This wheel pulls the load chain through a 6 t hand hoist.

- Chain: 10 x 30 mm to EN 818-7, links 50 mm long and 33 mm wide outside. Flat and standing links alternate; the chain wraps half a turn.
- Chain pull: 29.5 kN working, 36.8 kN at proof load. The hand pull grows with the radius, so keep it small.
- Drive: a hexagonal shaft, 30 mm across flats.
- Room: a chamber 93 mm across, and 43 mm along the shaft.
- A fixed stripper blade, 10 mm thick and centred on the chain, reaches in to 22.2 mm from the axis.
- Links must swing in and out without jamming, in both directions, with some grease and grit about.
- Quantity: 2,000 a year.

Four pockets are the fewest that work. With three, the groove's floor would come in to about 12 mm from the axis, inside the hexagon. Four move 240 mm of chain a turn, a mean radius of 38.2 mm, so the torque is 1,125 N m.

The pockets are shapes that a cutter reaches badly, so I investment cast the wheel in 42CrMo4, broach the hexagon to 30.15 mm and harden it to 48 HRC.

Each pocket is 34 mm wide at its floor for the 33 mm link. Its ends rise at 45 degrees as a seat for the link's round ends, then lean far back, so that the teeth taper and a link can swing in and out. The groove for the standing links has its floor at 21 mm radius, 1.2 mm clear of the blade, and widens from 12 mm near the floor to 14 mm at the rim. The wheel is 90 mm across and 42 mm wide.

CAD program (FreeCAD, mm):

```python
"""Sheave."""

from math import sqrt
import FreeCAD as App
import Part
from FreeCAD import Vector

POCKETS = 4
POCKET = [(29.2, 46, 34), (32, 51.5, 34), (46, 110, 35)]  # radius, length and width at its floor, at the top of its seat and at its mouth: the teeth taper, so that the links swing in and out
SHEAVE_R, SHEAVE_W, GROOVE_R, GROOVE_W = 45, 42, 21, 13  # radius and width of the wheel, and of its groove at the floor and on average
HEX, HEX_PLAY = 30, 0.15  # of the sheave shaft

half, groove = SHEAVE_W / 2, GROOVE_W / 2


def slot(r, length, width):
    y, z = (length - width) / 2, width / 2
    return Part.Wire([
        Part.LineSegment(Vector(r, -y, z), Vector(r, y, z)).toShape(),
        Part.Arc(Vector(r, y, z), Vector(r, length / 2, 0), Vector(r, y, -z)).toShape(),
        Part.LineSegment(Vector(r, y, -z), Vector(r, -y, -z)).toShape(),
        Part.Arc(Vector(r, -y, -z), Vector(r, -length / 2, 0), Vector(r, -y, z)).toShape(),
    ])


pocket = Part.makeLoft([slot(r, length, width) for r, length, width in POCKET], True, True)

profile = Part.makePolygon([Vector(x, 0, z) for x, z in [
    (0, -half),
    (SHEAVE_R, -half),
    (SHEAVE_R, -groove - 0.5),
    (GROOVE_R + 1.5, -groove + 0.5),
    (GROOVE_R, -4.5),
    (GROOVE_R, 4.5),
    (GROOVE_R + 1.5, groove - 0.5),
    (SHEAVE_R, groove + 0.5),
    (SHEAVE_R, half),
    (0, half),
    (0, -half),
]])
sheave = Part.Face(profile).revolve(Vector(0, 0, 0), Vector(0, 0, 1), 360)
for k in range(POCKETS):
    sheave = sheave.cut(pocket.rotated(Vector(0, 0, 0), Vector(0, 0, 1), 360 / POCKETS * k))

corner = Vector((HEX + HEX_PLAY) / sqrt(3), 0, -SHEAVE_W)
hexagon = Part.Face(Part.makePolygon([
    App.Rotation(Vector(0, 0, 1), 60 * k).multVec(corner) for k in [0, 1, 2, 3, 4, 5, 0]
])).extrude(Vector(0, 0, 2 * SHEAVE_W))

result = sheave.cut(hexagon)
Part.show(result)
```
